The upper arm of a desktop robot swings on a shaft that stands still between two plastic side plates. Design that shaft.

Datum: the middle between the plates.
- Plates: outer faces at ±25.5 mm, bores of 8 mm that support the shaft from there in to ±17.5 mm.
- A screw with a large washer at each end must draw the plates together, so the washers have to land on the plates.
- Four bearings with 8 mm bores slide on by hand, with their middles at ±15, −8 and −1 mm. Their inner rings and spacers are clamped between the plates.
- Loads at stall, taken as if all pulled one way: 240 N from belts on the two middle bearings, 350 N shared by the outer two.

Ten a year, indoors.

A plain pin is enough: Ø7.98, which slides through 8 mm bearings with hardly any play.

The belts bend it over the 35 mm between the plates' inner ends. With 240 N taken at the middle, the moment is 240 × 35 / 4 = 2,100 N mm, and the section modulus is 50 mm³: 42 MPa. The outer bearings sit only 2.5 mm from their supports and bring it to about 51 MPa. Strength isn't the issue. I take steel because it is three times as stiff as aluminium, and free-cutting steel because it turns and taps easily.

The length is 50.6 mm, 0.2 mm short of the plates' faces at each end. The washers therefore press on the plates and clamp the whole row of bearings. Both ends are tapped M4, 10 mm deep, and chamfered 0.4 mm to lead the bearings on.

The model, in CadQuery:

```python
"""Shoulder shaft."""

import cadquery as cq

LEAD_IN = 0.4
B688 = (8, 16, 5)
UPRIGHT_Y = 25.5
SHAFT_D, SHAFT_L, SHAFT_TAP = B688[0] - 0.02, 2 * UPRIGHT_Y - 0.4, 10  # a sliding fit in the bearings
TAP_D = 4

shaft = cq.Workplane("XY").cylinder(SHAFT_L, SHAFT_D / 2).edges("%CIRCLE").chamfer(LEAD_IN)
for end in ("<Z", ">Z"):  # tapped M4
    shaft = shaft.faces(end).workplane().cskHole(TAP_D, TAP_D + 2 * LEAD_IN, 90, depth=SHAFT_TAP)

result = shaft
```
